Two parallel rods carry a screwdriver's clamp in and out. Design the piece that joins the rods' front ends to the clamp. Measure sideways from the tool's axis, and in height from the arm's centre line.

- Rods: 12 mm, with M6 threads in their ends, 43 mm to the side, 11 mm above and 23 mm below the line. A rubber stop washer, 24 mm across, on each rod bears on the back of this piece.
- Clamp: a flat back 22 mm high and 108 mm wide, centred 20 mm below the line, 42 mm from the tool's axis. It has M5 threads 14 and 28 mm to the side, and it covers the lower rod's end.
- The clamp must stay level.
- Loads: 4.9 N m about the tool's upright axis, plus 100 N any way at that axis, 58 mm ahead of the back face.

Yearly need: 12.

Everything meets within one small block, so its thickness is a sum. Rod seats 5 mm deep, a 4.5 mm web, 6.5 mm for the M6 heads and a 2 mm groove for the clamp make 18 mm.

The lower M6 head lies behind the clamp, which is why it has to sink below the groove's floor. The M5 heads sink into the back, because the rubber washer overlaps one of them.

The groove is 22.1 mm high for the 22 mm clamp and keeps it level, which two screws at one height couldn't do. The rods sit in 12.2 mm seats and are pulled square on their end faces. Torque and a sideways lean together put about (4.9 + 5.8) / 2 / 0.006 = 890 N on each M6 screw, a small part of its clamping force.

The block is 54 × 84 mm, milled from 6061 and anodised. Two M4 threads are in its side.

The part in FreeCAD (millimetres):

```python
"""Rod head, laid on its back face: x runs sideways from the tool's axis to the rods, y up from the arm's centre line, z from the back face to the clamp."""

import math

import FreeCAD as App
import Part
from FreeCAD import Vector

UP = Vector(0, 0, 1)
DOWN = Vector(0, 0, -1)
FRONT = Vector(-1, 0, 0)
PITCH = {4: 0.7, 5: 0.8, 6: 1, 8: 1.25, 10: 1.5, 12: 1.75}
CLEARANCE = {4: 4.5, 5: 5.5, 6: 6.6, 8: 9, 10: 11, 12: 13.5}


def level(points, z):
    return [Vector(x, y, z) for x, y in points]


def drilled(d, points, depth, along=DOWN, seat=()):
    """Holes from their mouths inward. seat: a wider first step."""
    holes = [Part.makeCylinder(d / 2, depth, p, along) for p in points]
    if seat:
        holes += [Part.makeCylinder(seat[0] / 2, seat[1], p, along) for p in points]
    return holes


def clear(size, points, depth, along=DOWN, seat=()):
    return drilled(CLEARANCE[size], points, depth, along, seat)


def tapped(size, points, depth, along=DOWN):
    return (drilled(size, points, depth, along)
            + drilled(tap_drill(size), points, depth + 3 * PITCH[size], along))


def tap_drill(size):
    return math.ceil(10 * (size - PITCH[size]) - 1e-6) / 10


CARRIAGE_W = 56
ARM_Z = 1289
BEAM_H = 84
BLOCK_T = 30
ROD_SEAT = (12.2, 5)
ROD_PITCH = 34
ROD_Y = -CARRIAGE_W / 2 - BLOCK_T / 2
RODS_UP = -6
ROD_UP = (RODS_UP - ROD_PITCH / 2, RODS_UP + ROD_PITCH / 2)
HEAD_T, HEAD_Y, HEAD_GROOVE, HEAD_BOLTS = 18, (-58, -4), 2, (-28, -14)
GROOVE_PLAY = 0.1
HEAD_SIDE_TAPS = (-34, 34)
ROD_SCREW_SEAT = HEAD_GROOVE + 6.5
CLAMP_T = 22
CLAMP_Z = 1258
CLAMP_UP = CLAMP_Z + CLAMP_T / 2 - ARM_Z
ROD_ENDS = [(-ROD_Y, y) for y in ROD_UP]
ROD_HEAD_HOLES = (clear(6, level(ROD_ENDS, HEAD_T), HEAD_T, seat=(11, ROD_SCREW_SEAT))
                  + drilled(ROD_SEAT[0], level(ROD_ENDS, 0), ROD_SEAT[1], UP)
                  + clear(5, [Vector(-y, CLAMP_UP, 0) for y in HEAD_BOLTS], HEAD_T, UP, seat=(10, 6))
                  + tapped(4, [Vector(-HEAD_Y[0], y, HEAD_T / 2) for y in HEAD_SIDE_TAPS], 8, FRONT))


def block(x, y, z):
    return Part.makeBox(x[1] - x[0], y[1] - y[0], z[1] - z[0], Vector(x[0], y[0], z[0]))


piece = block((-HEAD_Y[1], -HEAD_Y[0]), (-BEAM_H / 2, BEAM_H / 2), (0, HEAD_T))
corners = [e for e in piece.Edges if abs(e.CenterOfMass.z - HEAD_T / 2) < 1e-6]
piece = piece.makeFillet(3, corners)
for hole in ROD_HEAD_HOLES:
    piece = piece.cut(hole)
piece = piece.cut(block((0, -HEAD_Y[0]), (CLAMP_UP - CLAMP_T / 2, CLAMP_UP + CLAMP_T / 2 + GROOVE_PLAY), (HEAD_T - HEAD_GROOVE, HEAD_T)))  # keeps the clamp level

result = piece
Part.show(result)
```
